Each lower wheel of a tracked carrier needs a fixed stub axle that sticks out from the hull's side. Use the outer face of the side plate as datum.

The plate is 4 mm steel with a 13.3 mm hole. It stands on the hull's 1.5 mm floor, whose edge is flush with the plate's outer face. Inside the hull the floor lies 12.5 mm below the hole's centre; ribs stand 18 mm either side of it. The wheel's mid-plane is 97.5 mm out. It runs on two sealed bearings, 15 × 35 × 11 mm, with inner rings 21.4 mm across. They start 82.5 mm out and have a 4 mm spacer between them. The wheel must come off from outside.

From 33 mm outward, the track's guide teeth pass 20 mm below the axis. Near the hull, stay at least 40 mm above the ground; the axis is at 66.

A knock can put 800 N upward on the wheel. Wet mud, no suspension. 400 a year.

The knock's moment at the plate is 800 × 97.5 = 78 N m, and a 13 mm pilot can't take that. A 36 mm collar does, drawn against the plate by an M10 bolt of class 10.9 from inside. Tipping about the collar's top edge needs 78,000 / 17.5 = 4.5 kN; at 60 N m the bolt gives about 30 kN. The collar's bottom hangs 4 mm below the floor sheet, but an upward knock only unloads that side. The bolt's 20 mm washer clears the floor by 2.5 mm.

Outside the collar the axle steps from 26 to 20 mm, following the falling moment. Where the 20 mm part begins, 26 mm out, 57 N m gives 73 MPa, easy for C45. This part passes well above the teeth and forms the bearings' shoulder.

The 15 mm seat ends 0.8 mm short of the bearing stack, so that a washer and an M8 screw clamp the rings. Flats 22 mm apart hold the axle while the bolt is tightened. It is turned between chuck and tailstock, then milled and zinc plated.

The model, in OpenSCAD:

```openscad
/* Road axle. */

$fn = 96;
eps = 0.01;

SIDES = [1, -1];
ALU = 2;
TAP_DRILL = [[4, 3.3], [6, 5], [8, 6.8], [10, 8.5]];
SEAT_PLAY = 0.01;  // h6 seats under bearing rings and hubs
RIVET_NUT = [9, 14, 13, 1.5];  // M6: body, its length, head, its thickness
B6202 = [15, 21.4, 35, 11];
HULL_HALF = 215;
WALL_X = HULL_HALF - ALU;
TRACK_X = 309;
WHEEL_LIP = 3;
ROAD_HUB = [45, 36];
ROAD_SPACER = [15.2, 21, 4];
ROAD_AXLE_D = 20;
ROAD_NECK = [26, 24];
ROAD_COLLAR = [36, 6];
ROAD_PILOT = 13;
ROAD_FLATS = [22, 8, 26];
ROAD_PILOT_L = 3.2;
CLAMP_GAP = 0.8;
SHELL_PLAY = RIVET_NUT[3];
TUB_X = WALL_X - SHELL_PLAY;
END_TAP = [20, 25];
ROAD_TAP = [23, 28];

// x, from the vehicle's middle, of the first bearing and of the washer
BEARING_X = TRACK_X - ROAD_HUB[1] / 2 + WHEEL_LIP;
WASHER_X = BEARING_X + 2 * B6202[3] + 2 * ROAD_SPACER[2] - ROAD_SPACER[2];

// z = 0 bears on the side plate
shoulder = BEARING_X - TUB_X;
end = WASHER_X - TUB_X - CLAMP_GAP;
tail = -ROAD_PILOT_L;

// A (radius, z) outline, from the outboard tip to the inboard one
module road_axle_section() {
    seat = (B6202[0] - SEAT_PLAY) / 2;
    body = ROAD_AXLE_D / 2;
    neck = ROAD_NECK[0] / 2;
    collar = ROAD_COLLAR[0] / 2;
    pilot = ROAD_PILOT / 2;
    long = ROAD_NECK[1];
    thick = ROAD_COLLAR[1];

    polygon([
        [0, end],
        [seat - 0.5, end], [seat, end - 0.5], [seat, shoulder],
        [body - 0.3, shoulder], [body, shoulder - 0.3], [body, long + 2],
        [body + 2, long], [neck - 0.5, long], [neck, long - 0.5],
        [neck, thick + 2], [neck + 2, thick],
        [collar - 0.5, thick], [collar, thick - 0.5],
        [collar, 0.5], [collar - 0.5, 0],
        [pilot, 0], [pilot, tail + 0.5], [pilot - 0.5, tail],
        [0, tail]
    ]);
}

module axle(flats) {
    across = flats[0];
    height = flats[2] - flats[1];

    difference() {
        rotate_extrude() road_axle_section();
        for (side = SIDES)
            translate([0, side * across, flats[1] + height / 2])
                cube([across, across, height], center = true);
    }
}

// A blind tapped hole along -Z
module tapped(d, depths) {
    translate([0, 0, -depths[0]])
        cylinder(h = depths[0] + eps, d = d);
    translate([0, 0, -depths[1]])
        cylinder(h = depths[1] + eps, d = lookup(d, TAP_DRILL));
}

difference() {
    axle(ROAD_FLATS);
    translate([0, 0, end])
        tapped(8, END_TAP);
    translate([0, 0, tail])
        rotate([180, 0, 0])
            tapped(10, ROAD_TAP);
}
```
